If a child holds the torso of our toy robot, the drive has to slip. Your part is the sliding half of that clutch.

On one axis, with z = 0 on the driving gear's upper face: six radial ridges of acetal stand on the gear, 0.7 mm high, from radius 4.4 to 6.4, with 30-degree flanks that run to the axis. A shaft, 7.3 mm across at z 0 and slightly tapered upward, passes through; it has two flats, each 0.7 mm deep, above the gear. An acetal cap, fixed to the shaft, reaches down to z 1.0 with three keys. They are 2.4 mm wide, lie from radius 6.1 to 7.4, are 120 degrees apart and stand midway between ridges. A spring of 1 mm wire, 11.6 mm outside, presses down with 15 N, and 17 N on the ridges' crests. The cap's skirt begins at z 4.5, and the housing leaves 15.9 mm across.

It must slip near 90 N mm, greased, and at up to 150 N mm dry. 100,000 a year.

The dog must climb 0.7 mm under torque without jamming, so where the torque leaves it matters most. I don't use the shaft's flats. The bore is round, with 0.2 mm of play, and three slots in the rim take the cap's keys at a mean radius of 6.75 mm. At 90 N mm each key then bears 90 / 6.75 / 3 = 4.4 N, or 13 N for the three. The two flats would bear at their edges, only 2.15 mm off the axis: 90 / 2.15 / 2 = 21 N each, or 42 N for both. The keys cut that to a third, and the sliding friction falls with it.

PA6 runs against the acetal ridges and keys as an unlike pair. It is injection moulded, with grooves, slots and bore all along the pull.

The disc is 14.8 mm across and 3 mm thick. Lifted onto the crests its top reaches z 3.7, still under the skirt, and the keys stay in their slots. The six grooves copy the ridges with 0.04 mm to spare, so the flanks bear over their length. A 9.4 mm neck centres the spring, whose inside is 9.6 mm.

The model, in CadQuery:

```python
"""Clutch dog. Slides freely on the shaft; the cap's keys take its torque at the rim, where they rub least."""

import math
import cadquery as cq

RIB_DRAFT = 0.6
PLAY = 0.2                      # between mouldings that run on each other
OUTPUT_Z = 43
OUTPUT_FACE = 4
CLUTCH_RIDGES, RIDGE_R, RIDGE_H, RIDGE_FLANK, DOG_R, DOG_T = 6, 5.4, 0.7, 30, 7.4, 3
SKIRT_R = 6.1
KEY_HALF = 1.2
SHAFT_R = 3.7


def tan(degrees):
    return math.tan(math.radians(degrees))


def turned(profile):
    """A profile of (radius, level) revolved about the z axis."""
    solid = cq.Workplane("XZ").polyline(profile).close().revolve(360, (0, 0, 0), (0, 1, 0))
    return solid.rotate((0, 0, 0), (0, 0, 1), 37)


def shaft_r(z):
    return SHAFT_R - (z - OUTPUT_Z) * tan(0.55)


def clutch_ridge(inner=RIDGE_R - 1, outer=RIDGE_R + 1, grow=0.0):
    """Its flanks run to the axis, and so bear over their whole length."""
    crest, foot = 0.15 + grow, 0.15 + grow + (RIDGE_H + 0.1) / tan(RIDGE_FLANK)
    section = [(-foot, -0.1), (foot, -0.1), (crest, RIDGE_H + grow), (-crest, RIDGE_H + grow)]
    return (
        cq.Workplane("YZ", origin=(inner, 0, 0))
        .polyline([(u * inner / RIDGE_R, v) for u, v in section]).close()
        .workplane(offset=outer - inner)
        .polyline([(u * outer / RIDGE_R, v) for u, v in section]).close()
        .loft(ruled=True)
    )


DOG_Z = OUTPUT_Z + OUTPUT_FACE

# rim and hub
hub_r, hub_top, lead = 9.4 / 2, DOG_T + 2.5, 0.3
hub_tip = hub_r - 2.5 * tan(RIB_DRAFT)
dog = turned([
    (0, 0),
    (DOG_R, 0),
    (DOG_R - DOG_T * tan(RIB_DRAFT), DOG_T),
    (hub_r, DOG_T),
    (hub_tip, hub_top - lead),
    (hub_tip - lead, hub_top),
    (0, hub_top),
])

# grooves for the clutch ridges
groove = clutch_ridge(SHAFT_R - 0.6, DOG_R + 0.4, 0.04)
for k in range(CLUTCH_RIDGES):
    dog = dog.cut(groove.rotate((0, 0, 0), (0, 0, 1), 360 * k / CLUTCH_RIDGES))

# bore
bore_r, bore_top = shaft_r(DOG_Z) + PLAY / 2, DOG_T + 3
dog = dog.cut(turned([(0, 0), (bore_r, 0), (bore_r - bore_top * tan(0.55), bore_top), (0, bore_top)]))

# keyways in the rim, between the grooves
key_in, key_out = SKIRT_R - 0.15, DOG_R + 1
length, width = key_out - key_in, 2 * (KEY_HALF + 0.06)
spread = 2 * DOG_T * tan(RIB_DRAFT)
keyway = (
    cq.Workplane("XY", origin=((key_in + key_out) / 2, 0, 0))
    .rect(length, width)
    .workplane(offset=DOG_T)
    .rect(length + spread, width + spread)
    .loft(ruled=True)
)
for k in range(3):
    dog = dog.cut(keyway.rotate((0, 0, 0), (0, 0, 1), 180 / CLUTCH_RIDGES + 120 * k))

result = dog
```
